In a drone's battery, cells stand in rows on a 19.7 mm pitch. This link joins four neighbours in a row: the first two, side by side in parallel, to the next two, which stand the other way up.

What it must do:
- carry 60 A lasting and 110 A for 10 s from one pair to the other;
- reach the middle of each cell's flat end, where it is laser-welded;
- stay off the can's rim at the two positive ends, since the can is the negative pole: a card ring 0.3 mm thick, with a 10 mm hole round the cap, is stuck on each before the link goes on;
- lie in a trough 12.7 mm wide and 2 mm deep, whose end wall is 35.9 mm from the middle of the four cells;
- add as little heat as possible, since the cells are warm already.

16,000 a year.

The whole current crosses between the second and third cells, so that section sets the size. At 12 x 0.3 mm it has 3.6 mm² and carries 31 A/mm² in the 110 A burst. Copper then warms by about 4.7 K a second, or 47 K in 10 s if no heat leaves. Nickel strip has some four times the resistance and would warm well over three times as fast, so I take copper.

A flat strip in these numbers is stamped in one stroke. It is 71.1 mm long, reaching 6 mm past the middles of the end cells and stopping 0.35 mm short of the trough's wall. The same play is left on each side. The corners have 2 mm radii, so that no sharp point faces the insulation.

A slit of 7 x 1 mm lies over the middle of each cell, and the welds go beside it.

The part in build123d (millimetres):

```python
"""Series link."""

import math
from build123d import *

CELL_PITCH = 19.7
LINK_T = 0.3
LINK_W = 12
LINK_OVER = 6
LINK_CORNER = 2
LINK_SLIT = (1, 7)
LINK_TAB_W, LINK_TAB_L = 5.5, 10  # a solder tab, which this link does without
HOLDER_CORE = 5


def blends(corners):
    """For each corner: where its radius begins, its middle and where it ends."""
    spots, out = [Vector(*c[:2]) for c in corners], []
    for k, (spot, corner) in enumerate(zip(spots, corners)):
        back, on = (spots[k - 1] - spot).normalized(), (spots[(k + 1) % len(spots)] - spot).normalized()
        half, radius = math.radians(back.get_angle(on)) / 2, corner[2]
        run = radius / math.tan(half)
        out.append((spot + back * run, spot + (back + on).normalized() * (radius / math.sin(half) - radius), spot + on * run))
    return out


def outline(corners, plane=Plane.XY):
    """A sketch of straights and radii through corners (x, y, radius)."""
    arcs = blends([(*c, 0)[:3] for c in corners])
    with BuildSketch(plane) as sketch:
        with BuildLine():
            for k, (start, middle, end) in enumerate(arcs):
                Line(arcs[k - 1][2], start)
                if (end - start).length > 1e-6:
                    ThreePointArc(start, middle, end)
        make_face()
    return plane.from_local_coords(Face(sketch.sketch_local.face().outer_wire()))


def link_outline(across, along, tab=False):
    """The corners of a strip over so many cells; its tab runs on past the last of them."""
    x, y = ((across - 1) * CELL_PITCH + LINK_W) / 2, (along - 1) * CELL_PITCH / 2 + LINK_OVER
    rear = [(LINK_TAB_W - x, y + LINK_TAB_L), (-x, y + LINK_TAB_L)] if tab else [(-x, y)]
    return [(*corner, LINK_CORNER) for corner in [(-x, -y), (x, -y), (x, y), *rear]]


across = 1
along = 4
tab = False

with BuildPart() as part:
    extrude(outline(link_outline(across, along, tab)), amount=LINK_T, dir=(0, 0, 1))
    with BuildSketch():
        with GridLocations(CELL_PITCH, CELL_PITCH, across, along):
            SlotOverall(*LINK_SLIT[::-1], rotation=90)
        if across > 1:
            Circle(HOLDER_CORE / 2)
    extrude(amount=LINK_T, mode=Mode.SUBTRACT)

result = part.part
```
